Three separate plastic blades make up a thruster's propeller. They need a common centre on the shaft. Distances run aft from the hub's forward face; angles start at the key.

- Shaft: 16 mm, with a 20 mm shoulder at 0, its outer edge chamfered 0.3 mm. Key 5 x 5 x 32 mm, middle at 24 mm.
- The 16 mm seat ends at 47.5 mm. An M12 nut and a 24 mm washer, at 25 N m, must clamp the hub and not the shaft.
- Blades at 90°, 210° and 330°. Their roots close up to 90 mm outside and must be at least 8 mm thick. Each has two M5 x 20 countersunk screws, 42° to either side, at 24 mm.
- Spinner on the aft face: three M4 screws, 24 mm from the axis, in line with the blades, reaching 9 mm in.
- Peak torque 24 N m.
- Sea water; two a year.

The small shoulder decides the material. At 25 N m the nut pulls with about 25 / (0.2 × 0.012) = 10.4 kN. Chamfers and keyway leave 72 mm² of contact, so the pressure is 145 MPa. Plastic would creep, while 316 carries it and stands bare in the sea. The hub is turned from bar and the keyway broached.

Its length is 48 mm, half a millimetre more than the shaft's seat, so the washer lands on the hub. The outside is 70 mm, which leaves 10 mm for the blades' roots inside 90 mm.

Six M5 threads, 12 mm deep, take the blades. The peak torque is 24 / 0.035 = 690 N at that radius, or 115 N a screw. The screw next to the key has its drill end 10 mm outside the keyway. Three M4 threads in the aft face, 11 mm deep, hold the spinner.

CAD program (CadQuery, mm):

```python
"""Hub."""

import cadquery as cq

HUB_LEN = 48
HUB_R = 35
HUB_BORE = 16
SPINNER_SCREW_R = 24
BLADE_SCREW = 42
PITCH = {3: 0.5, 4: 0.7, 5: 0.8, 6: 1, 8: 1.25, 10: 1.5, 12: 1.75}
LEAD_IN = 0.5


def tapped(d, depth):
    """Blind threads: the tap drill runs three pitches deeper."""
    drill = cq.Workplane("XY").circle(round(d - PITCH[d], 1) / 2).extrude(-(depth + 3 * PITCH[d]))
    return cq.Workplane("XY").circle(d / 2).extrude(-depth).union(drill)


LARGE_KEY = (5, 32)


def keyway(d, width, depth, length):
    return cq.Workplane("XY").box(d / 2 + depth, width, length, centered=(False, True, False))


BLADES = (90, 210, 330)


def make_hub():
    """Stainless, like its shaft: the nut's 25 N m press it on 72 mm2 of shoulder with 145 MPa."""
    hub = (
        cq.Workplane("XY")
        .circle(HUB_R)
        .circle(HUB_BORE / 2)
        .extrude(HUB_LEN)
        .faces(">Z")
        .edges()
        .chamfer(LEAD_IN)
        .faces("<Z")
        .edges(cq.selectors.RadiusNthSelector(-1))
        .chamfer(LEAD_IN)
        .faces("<Z")
        .edges(cq.selectors.RadiusNthSelector(0))
        .chamfer(0.3)
        .cut(keyway(HUB_BORE, LARGE_KEY[0], 2.3, HUB_LEN))
    )
    blade_screw = tapped(5, 12).rotate((0, 0, 0), (0, 1, 0), 90).translate((HUB_R, 0, HUB_LEN / 2))
    spinner_screw = tapped(4, 11).translate((SPINNER_SCREW_R, 0, HUB_LEN))
    for blade in BLADES:
        for a in (-BLADE_SCREW, BLADE_SCREW):
            hub = hub.cut(blade_screw.rotate((0, 0, 0), (0, 0, 1), blade + a))
        hub = hub.cut(spinner_screw.rotate((0, 0, 0), (0, 0, 1), blade))
    return hub


result = make_hub()
```
